In a gas compressor, this part joins the connecting rod to the piston rod and takes the side thrust. It runs in an oil-splashed iron bore, Ø140, with a stroke of 120 at 985 rpm. The connecting rod is 240 long, 44 wide at its upper end, which is Ø64, and swings 14.5° to each side; its pin is Ø40.05 and 120 long. The piston rod's shoulder lies 70 above the pin's axis, with an M30×2 stud that reaches 30 below it. The force is up to 16 kN either way. A wiper closes the bore 16 above the part's top position, so trapped air must pass. At two per machine, 40 are needed a year.

Ductile iron slides well on an iron bore and stands a load that reverses. At 40 a year I turn the part from bar and mill the pocket.

It is Ø139.9, so it has 0.1 of play, and 115 high. The side thrust is 16 × tan 14.5° = 4.1 kN, about 0.3 MPa on that face.

A pocket 45 wide and 100 long takes the connecting rod, with 4 above its end. The pin is pressed into a Ø40 bore and bears on 37.5 at each side: 16,000 / (2 × 37.5 × 40) = 5.3 MPa. The crown is 34 thick and tapped through for the stud.

Four holes, Ø25, let the air past at about 50 m/s at mid-stroke. They are as large as the walls allow: only 3 of iron is left beside the pocket.

CAD program (CadQuery, mm):

```python
"""Crosshead. The origin is the middle of its pin."""

import cadquery as cq

CONROD_W = 44
CROSSHEAD_D = 140
GUDGEON_D = 40
CROSSHEAD_PLAY = 0.1
PISTON_ROD_THREAD = 30
CROSSHEAD_TOP = 70
CROSSHEAD_SKIRT, CROSSHEAD_POCKET, CROSSHEAD_CROWN = 45, (100, CONROD_W + 1, 12), 36
CROSSHEAD_VENT = (36, 38, 25)  # x, y and diameter of the holes by which the air passes it

pocket_x, pocket_y, pocket_r = CROSSHEAD_POCKET
vent_x, vent_y, vent_d = CROSSHEAD_VENT
base = cq.Workplane("XY", origin=(0, 0, -CROSSHEAD_SKIRT))

body = (
    base.circle((CROSSHEAD_D - CROSSHEAD_PLAY) / 2)
    .extrude(CROSSHEAD_SKIRT + CROSSHEAD_TOP)
    .edges("%CIRCLE")
    .chamfer(2)
)
pocket = (
    base.rect(pocket_x, pocket_y)
    .extrude(CROSSHEAD_SKIRT + CROSSHEAD_CROWN)
    .edges("|Z")
    .fillet(pocket_r)
)
gudgeon = cq.Workplane("XZ").circle(GUDGEON_D / 2).extrude(CROSSHEAD_D / 2, both=True)
rod = (
    cq.Workplane("XY", origin=(0, 0, CROSSHEAD_CROWN))
    .circle(PISTON_ROD_THREAD / 2)
    .extrude(CROSSHEAD_TOP)
)
vents = (
    base.rarray(2 * vent_x, 2 * vent_y, 2, 2)
    .circle(vent_d / 2)
    .extrude(CROSSHEAD_SKIRT + CROSSHEAD_TOP)
)

result = body.cut(pocket).cut(gudgeon).cut(rod).cut(vents)
```
